While a drone rides in a van, each folded arm must be held still, yet come free when one person pulls it by hand. The clip sits on the arm's fixed 60 mm tube: with x along that tube toward the hinge, whose upright pin is at x 0, y 15, it may grip that tube anywhere from x -193 to -106, and a separate cap closes it from the -y side with M4 screws at x -120.5, 40.5 mm above and below the axis. The folded tube, with a wear band 64 mm across and 24 mm wide, swings in about the pin and stops with the band's centre at x -76.4, y 112.6, its axis at 45° to the fixed tube; 4,000 clips a year, -10 to 50 °C.

The arm arrives along its arc, so the jaw opens outward at 45°, almost in line with that motion. It is a C that reaches a little past the band's middle. Its mouth is 62.1 to 62.6 mm wide for a 64 mm band, so each side springs open by 0.7 to 0.9 mm and snaps back. Flared lips guide the band in.

That takes a material that is stiff and still springs: PA6-GF30, moulded. The mould opens along the folded tube, so the jaw and the pockets behind it need no slides.

The arm between collar and jaw is pocketed from the back, which leaves skins about 3 mm thick and ribs just over 2 mm. It stays stiff without thick lumps that would sink.

The collar grips 27 mm of the fixed tube. Its ears stop 0.75 mm short of the tube's middle, so the screws squeeze the tube and the ears never meet the cap.

CAD program (CadQuery, mm):

```python
"""Stowage clip."""

import math
import cadquery as cq

pivot_offset = 15
fold_angle = 135
tube_d = 60  # the fixed tube, which the collar grips
clip_back, clip_front = -134, -107
clip_split = 0.75
collar_d = 66.5
clip_screw_z = 40.5
clip_ear = 4.5
band_at = 123
band_width = 24
band_d = 64
jaw_mouth = 62.1
FOLD = cq.Location((0, pivot_offset, 0), (0, 0, 1), fold_angle) * cq.Location((0, -pivot_offset, 0))
SIGNS = (1, -1)
CLEARANCE = {3: 3.4, 4: 4.5, 5: 5.5, 6: 6.6}


def spot(place, *point):
    return cq.Vector((place * cq.Location(point)).toTuple()[0])


def oblong(x0, x1, y0, y1):
    return [(x0, y0), (x1, y0), (x1, y1), (x0, y1)]


def symmetric(half):
    """An outline from its half on the +y side."""
    return [*half, *((x, -y) for x, y in reversed(half) if y)]


def shrunk(outline, inset):
    """The outline, anticlockwise, with each side moved in."""
    points = [cq.Vector(x, y, 0) for x, y in outline]
    if sum(a.cross(b).z for a, b in zip(points, points[1:] + points[:1])) < 0:
        points.reverse()
    up = cq.Vector(0, 0, 1)
    inward = [up.cross(b - a).normalized() for a, b in zip(points, points[1:] + points[:1])]
    corners = [p + (inward[i - 1] + inward[i]) * (inset / (1 + inward[i - 1].dot(inward[i]))) for i, p in enumerate(points)]
    return [(p.x, p.y) for p in corners]


def prism(place, outline, height, draft, radius=0):
    """An outline with round corners, extruded from a place; its sides lean in by the draft."""
    sections = []
    for z, inset in ((0, 0), (height, height * math.tan(math.radians(draft)))):
        points = shrunk(outline, inset)
        sketch = cq.Sketch().polygon([*points, points[0]])
        if radius:
            sketch = sketch.vertices().fillet(max(radius - inset, 0.5)).reset()
        sections.append(sketch.moved(cq.Location((0, 0, z))))
    return cq.Workplane("XY").placeSketch(*sections).loft(ruled=True).val().moved(place)


def peg(at, along, d, length, draft):
    """A cone that narrows by the draft."""
    return cq.Solid.makeCone(d / 2, d / 2 - length * math.tan(math.radians(draft)), length, cq.Vector(at), cq.Vector(along))


JAW = FOLD * cq.Location((band_at, 0, 0)) * cq.Location(cq.Plane((0, 0, 0), (0, -1, 0), (1, 0, 0)))  # x toward the mouth, z along the stowed tube
clip_side = [(-130, 33.7), (-92, 33.7), (-50, 36.8), (-6, 36.8), (8, 36.6), (19, 40.2), (20.5, 37)]
clip_screw_x = (clip_back + clip_front) / 2
clip_holes = [(clip_screw_x, side * clip_screw_z) for side in SIGNS]


def clip_plan(web=0):
    """The clip seen from above; with web, what lies behind its front wall."""
    def side(x, z):
        tip = spot(JAW, 30, 0, z)
        way = spot(JAW, 1, 0, 0) - spot(JAW, 0, 0, 0)
        knee = tip + way * ((x - tip.x) / way.x)
        return [(x, clip_split), (knee.x, knee.y), (tip.x, tip.y)]

    outline = side(clip_front - web, web - band_width / 2) + side(clip_back - web, band_width / 2 + web)[::-1]
    return cq.Workplane("XY").polyline(outline).close().extrude(50, both=True)


def along_tube(d):
    return cq.Workplane("YZ", origin=(clip_back - 10, 0, 0)).circle(d / 2).extrude(50)


def clip_ears():
    return (
        cq.Workplane("XY")
        .box(18, clip_ear, 2 * (clip_screw_z + 6), centered=(True, False, True))
        .edges("|Y")
        .fillet(8.9)
        .translate((clip_screw_x, clip_split, 0))
    )


def clip_pockets():
    back = JAW * cq.Location((0, 0, band_width / 2 + 1), (1, 0, 0), 180)
    pockets = cq.Workplane("XY")
    for low, high, reach in ((-11, 11, 0), (13, 40, -15), (-40, -13, -15)):
        pockets = pockets.union(prism(back, oblong(-130, -66, low, high), 75, 0.6, 2))
        pockets = pockets.union(prism(back, oblong(-64, reach, low, high), 40, 0.6, 2))
    floor = (
        cq.Workplane("XY")
        .box(clip_front - clip_back + 10, 21, 100, centered=False)
        .translate((clip_back - 10, -5, -50))
    )
    return (
        pockets
        .intersect(prism(back, symmetric([(x, y - 3.1) for x, y in clip_side]), 75, 0.6))
        .intersect(clip_plan(3))
        .cut(peg((0, 0, -15), (0, 0, 1), band_d + 6.6, 30, 0.6).moved(JAW))
        .cut(along_tube(collar_d))
        .cut(floor)
    )


def clip_moulding():
    mouth = symmetric([(0, jaw_mouth / 2 + 0.25), (8, jaw_mouth / 2 + 0.25), (30, 39)])
    return (
        cq.Workplane("XY")
        .union(prism(JAW * cq.Location((0, 0, -60)), symmetric(clip_side), 75, 0.6))
        .intersect(clip_plan())
        .cut(peg((0, 0, 13), (0, 0, -1), band_d + 0.5, 40, 0.55).moved(JAW))
        .cut(prism(JAW * cq.Location((0, 0, 13), (1, 0, 0), 180), mouth, 30, 0.55))
        .cut(clip_pockets())
        .union(clip_ears())
        .cut(along_tube(tube_d))
    )


screws = cq.Workplane("XZ", origin=(0, -8, 0)).pushPoints(clip_holes).circle(CLEARANCE[4] / 2).extrude(-14)

result = clip_moulding().cut(screws)
```
